Design the lower jaw of a locking hand clamp, 50,000 a year, which swings up to 56° open. From a point on the clamp's screw axis, with x rearward and z up in mm, it turns on a 6.5 mm rivet at (0, -3.5) between cheeks 8.04 mm apart. A handle whose walls stand 8.3 mm apart drives it through another 6.5 mm rivet at (-4, -30), with 9.8 kN directed forward and 23° down. Its tip meets a 12 mm wide fixed tip at (-111.5, -5) and takes 2 kN. The fixed jaw's root passes 7.3 mm above the first rivet's centre. The tips must land 65 mm in from the edge of 10 mm plate, past a 25 mm lip. An opening spring of 0.9 mm wire, with a plain 6.5 mm loop for a hook, pulls rearward with 33 N from about (-1, -17).

The load path is a bent lever, so I forge it in 42CrMo4 and harden it. The weakest section is the slanting back, 17.4 mm deep and 7.9 mm thick: 2 kN × 92 mm = 184 Nm gives about 460 MPa nominal.

At 7.9 mm the jaw has 0.14 mm of play between the cheeks. Both pivot holes are 6.7 mm, 0.2 mm over the rivets. The boss is rounded to 6 mm about the upper pivot and so turns clear of the fixed root.

The window is 35 mm deep below the tip, for the lip. The heel is thinned from both sides to 2.4 mm round a 3 mm eye, because a plain loop can't reach round the full thickness.

The tip widens to 12 mm and is ground flat. Its land stands 0.05 mm from the other when shut, so thin sheet can be held.

CAD program (CadQuery, mm):

```python
"""Moving jaw."""

import cadquery as cq

JAW_PIVOT = (0, -3.5)
HANDLE_PIVOT = (-4, -30)
RIVET_D = 6.5
RUN_PLAY = 0.2
JAW_T, DRAFT, JAW_EDGE_R = 8, 5, 1.2
MOVING_JAW_T = 7.9  # runs between cheeks that are brazed to the fixed jaw
TIP_Z, TIP_GAP, TIP_R, TIP_T, TIP_RAMP = -5, 0.05, 4, 12, (6, 13.5)
TIP_STOCK = 0.45
JAW_FRONT = -115.5
JAW_BOTTOM = -56.5
MOVING_TIP = TIP_Z - TIP_GAP + TIP_STOCK
MOVING_JAW = [(JAW_FRONT, MOVING_TIP, TIP_R), (-114.8, JAW_BOTTOM, 15), (-26.8, JAW_BOTTOM, 13), (-12.5, -37, 4),
              (2, -36, 6), (2, -25.5, 3), (-0.5, -21.5, 2), (1.8, -19, 3), (1.8, -12, 3),
              (6, -6, 6), (6, 2.5, 6), (-3, 2.5, 6), (-14, -9.3, 15),  # pivot boss
              (-36, -39.9, 8), (-99.2, -39.9, 8), (-106.6, MOVING_TIP, TIP_R)]
EYE, EYE_D, EYE_RECESS_D = (-1.2, -17.3), 3, 8.4
EYE_T = 2.4
TUBE_R = 8


def outline(corners):
    points = [(x, z) for x, z, _ in corners]
    sketch = cq.Sketch().polygon(points + points[:1])
    for x, z, radius in corners:
        if radius:
            sketch = sketch.vertices(cq.selectors.NearestToPointSelector((x, z, 0))).fillet(radius).reset()
    return sketch


def cross_holes(part, places, diameter):
    """Holes along y, through the part."""
    return part.cut(cq.Workplane("XZ").pushPoints(places).circle(diameter / 2).extrude(2 * TUBE_R, both=True))


def jaw_forging(corners, thickness, side):
    """A jaw before machining, flared toward its tip; side is 1 above the tips and -1 below."""
    flat, ramp = (TIP_Z + side * rise for rise in TIP_RAMP)
    face, far = -thickness / 2, TIP_Z + side * 70
    relief = (
        cq.Workplane("YZ", origin=(JAW_FRONT, 0, 0))
        .placeSketch(outline([(-TIP_T / 2, TIP_Z - side, 0), (-TIP_T / 2, flat, 5), (face, ramp, 3),
                              (face, far, 0), (-TIP_T, far, 0), (-TIP_T, TIP_Z - side, 0)]))
        .extrude(20, both=True)
        .union(
            cq.Workplane("XY", origin=(JAW_FRONT + 20, face - TIP_T / 2, 0))
            .box(150, TIP_T / 2, 150, centered=(False, False, True))
        )
    )
    jaw = (
        cq.Workplane("XZ")
        .placeSketch(outline(corners))
        .extrude(TIP_T / 2 + 0.2, taper=DRAFT)
        .cut(relief)
    )
    # the rim of the side: edges that belong to only one of its faces
    sides = jaw.faces().filter(lambda f: f.normalAt().y < -0.9)
    rim = [
        edge for edge in sides.edges().vals()
        if sum(any(edge.isSame(other) for other in f.Edges()) for f in sides.vals()) == 1
    ]
    return jaw.newObject(rim).fillet(JAW_EDGE_R).mirror("XZ", union=True)


def tip_land(part, z):
    """Grinds the crown off a tip at the height z."""
    return part.cut(cq.Workplane("XY", origin=(JAW_FRONT, 0, z)).box(6 * TIP_R, TIP_T, 2 * TIP_STOCK))


def moving_jaw_forging():
    """The heel is thinned from both sides round the spring's eye."""
    recess = (
        cq.Workplane("XZ")
        .workplane(offset=EYE_T / 2)
        .center(*EYE)
        .circle(EYE_RECESS_D / 2)
        .extrude(JAW_T / 2, taper=-2 * DRAFT)
        .faces(">Y")
        .edges()
        .fillet(JAW_EDGE_R)
    )
    return jaw_forging(MOVING_JAW, MOVING_JAW_T, -1).cut(recess).cut(recess.mirror("XZ"))


jaw = moving_jaw_forging()
jaw = tip_land(jaw, MOVING_TIP)
jaw = cross_holes(jaw, [JAW_PIVOT, HANDLE_PIVOT], RIVET_D + RUN_PLAY)
jaw = cross_holes(jaw, [EYE], EYE_D)

result = jaw
```
